One casting of a robot arm has a hole through which a driver reaches the screws inside. Once the arm is together, that hole must be closed against disinfectant, and opened again for service without special tools.

The hole is Ø46 and stays as cast, as does the 4 mm wall round it; allow 1 mm on either. Take the hole's axis as datum. The wall doesn't lie square to it: its normal leans 23.5°. Across the slope the outer face is flat, but on one side, from 15 mm off the axis, it runs into a hollow of 40 mm radius.

The next link swings past outside, so stand no more than 4 mm proud. Inside, keep within 15 mm of the outer face.

Nothing loads it but a wiping hand. 120 a year, white like the paint. Small press moulds are allowed.

A rough hole that may be 1 mm off wants something elastic, so I press the plug in white silicone.

Three features share the work. A lip 3.5 mm wide lies on the outer face and follows its slope and hollow. It stands 1.6 mm proud and is moulded 0.2 mm too deep, so a 4 mm wall keeps it sprung. A closed skirt is 0.8 mm larger than the hole all round; over the casting's spread it still seals by 0.3 to 1.3 mm a side. Behind the wall a barb reaches 2.2 mm beyond the hole, 1.7 mm if the hole is 1 mm large, and its ramp draws the lip down.

The barb has to suit the wall's whole spread, which moves the hole's inner edge by 1.1 mm either way along the hole's axis. A ramp 1.4 mm long that follows the wall's inner face doesn't. On the high side of the slope its crest lies only 0.4 mm behind the edge: on a 5 mm wall it stays in the hole there and doesn't catch. On a 3 mm wall it starts about 1 mm behind the edge, so the lip lies loose and only the skirt seals. So the ramp follows the edge itself: it starts 1.5 mm before it and ends 2 mm behind it, all round, measured along the axis. On a 5 mm wall the crest then lies 0.9 mm behind the edge, and on a 3 mm wall the ramp starts 0.4 mm before it. A hole 1 mm off takes at most 0.2 mm from either.

The skirt is 2.8 mm thick and hollow inside, so it can fold inward as it is pushed in, and a 4.5 mm nose leads it. The crown is 3 mm thick. To open the hole, a blade under the lip levers the plug out.

The part in CadQuery (millimetres):

```python
"""Access plug, drawn in its place in the casting. The hole's axis runs along z at x = -59, y = 0, and meets the wall's outer face at z = -130.7.
Outside is toward +z, and the hollow lies toward -y."""

import math
import cadquery as cq

WRIST_X, WRIST_Z = 59, 177  # J6 from the front of the J5 ring
HUB_FACE, LINK_WALL = 3, 7.5  # where the casting sits on J5's hub, and its wall under the heads of the screws there
WALL = 4
SCOOP_DRAFT = 1.5  # degrees
ACCESS_D = 46  # the cast hole through which the wrist bracket is screwed to J5
PLUG_SQUEEZE, PLUG_BARB, PLUG_WALL, PLUG_NOSE = 0.8, 2.2, 2.8, 4.5  # skirt and barb beyond the hole, a side; the skirt's wall; its lead-in
PLUG_LIP, PLUG_LIP_T, PLUG_PRELOAD, PLUG_CROWN_T = 3.5, 1.6, 0.2, 3  # the lip's width and thickness, and how far it stays sprung
PLUG_RAMP, PLUG_CREST = 1.5, 2  # the barb's ramp starts this far before the hole's inner edge and ends this far behind it, for walls of 3 to 5 mm

SIDE = -1  # the cover lies toward +y or -y
TAIL = 246.5  # direction from the pitch axis to the cover's tail, degrees from +x toward +z
FACE = 54  # the cheek's inner face
SCOOP, SCOOP_R = 142, 40  # distance of the scoop that clears the barrel, and its radius
FLOOR = 5  # thickness of the cheek
J5_HUB = cq.Vector(-WRIST_X, 0, -WRIST_Z)


def polar(r, degrees):
    return cq.Vector(r * math.cos(math.radians(degrees)), r * math.sin(math.radians(degrees)), 0)


def tail_plane():
    """Sketch coordinates: distance along the tail, and height toward the cover."""
    way = polar(1, TAIL)
    x_dir = cq.Vector(way.x, 0, way.y)
    return cq.Plane(origin=(0, 0, 0), xDir=x_dir, normal=x_dir.cross(cq.Vector(0, SIDE, 0)))


def scoop(wall=0, floor=0):
    """The room that the next barrel turns in."""
    plane = tail_plane()
    top = FACE + floor
    end = SCOOP + wall
    foot_end = end + (top + 200) * math.tan(math.radians(SCOOP_DRAFT))
    return (
        cq.Workplane(plane)
        .workplane(offset=-200)
        .polyline([(-300, top), (-300, -200), (foot_end, -200), (end, top)])
        .close()
        .extrude(400)
        .edges(cq.selectors.NearestToPointSelector(plane.toWorldCoords((end, top, 0)).toTuple()))
        .fillet(SCOOP_R + wall)
    )


def scoop_z(x, y, wall=0, floor=0):
    """Where a line along z meets the end of the scoop."""
    draft, r = math.radians(SCOOP_DRAFT), SCOOP_R + wall
    top, height = FACE + floor, SIDE * y
    centre = top - r
    if height > centre + r * math.sin(draft):  # on the rounded corner
        along = SCOOP + wall + r * math.tan(draft) - r / math.cos(draft) + math.sqrt(r**2 - (height - centre) ** 2)
    else:
        along = SCOOP + wall + (top - height) * math.tan(draft)
    way = polar(1, TAIL)
    return (along - x * way.x) / way.y


def access_bore(d=ACCESS_D):
    z0, z1 = HUB_FACE + LINK_WALL + 8, 70
    return cq.Workplane("XY", origin=(J5_HUB.x, J5_HUB.y, J5_HUB.z + z0)).circle(d / 2).extrude(z1 - z0)


def below(d, depth):
    return access_bore(d).cut(scoop(depth, depth))


d = ACCESS_D
face = (0, 0)  # wall and floor of the scoop on either side of the casting's wall
back = (WALL, FLOOR)

skirt, barb, bore = d / 2 + PLUG_SQUEEZE, d / 2 + PLUG_BARB, d / 2 + PLUG_SQUEEZE - PLUG_WALL
into_crown = PLUG_LIP_T / 2


def hoop(r, side, on_r, lift):
    """A hoop of radius r, which rises and falls as that side of the wall does at the radius on_r."""
    points = []
    for angle in range(0, 360, 10):
        on_wall = polar(on_r, angle)
        z = scoop_z(J5_HUB.x + on_wall.x, on_wall.y, *side)
        points.append(cq.Vector(J5_HUB.x, 0, z + lift) + polar(r, angle))
    return cq.Edge.makeSpline(points, periodic=True, parameters=list(range(37)))


# Ramp, barb and nose follow the hole's inner edge, at the radius d / 2
hoops = [
    hoop(skirt, face, skirt, into_crown),
    hoop(skirt, back, d / 2, PLUG_RAMP),
    hoop(barb, back, d / 2, -PLUG_CREST),
    hoop(barb, back, d / 2, -PLUG_CREST - 0.5),
    hoop(bore + 0.8, back, d / 2, -PLUG_CREST - PLUG_NOSE),
    hoop(bore, back, d / 2, -PLUG_CREST - PLUG_NOSE),
    hoop(bore, face, bore, into_crown),
]
sides = [cq.Face.makeRuledSurface(a, b) for a, b in zip(hoops, hoops[1:] + hoops[:1])]
skirt_ring = cq.Solid.makeSolid(cq.Shell.makeShell(sides)).fix()

lip = below(d + 2 * PLUG_LIP, -PLUG_LIP_T).cut(below(d + 3 * PLUG_LIP, PLUG_PRELOAD))
crown = below(d - PLUG_WALL / 2, -into_crown / 2).cut(below(d, PLUG_CROWN_T - PLUG_LIP_T))
plug = lip.union(crown).union(cq.Workplane(obj=skirt_ring))

result = plug
```
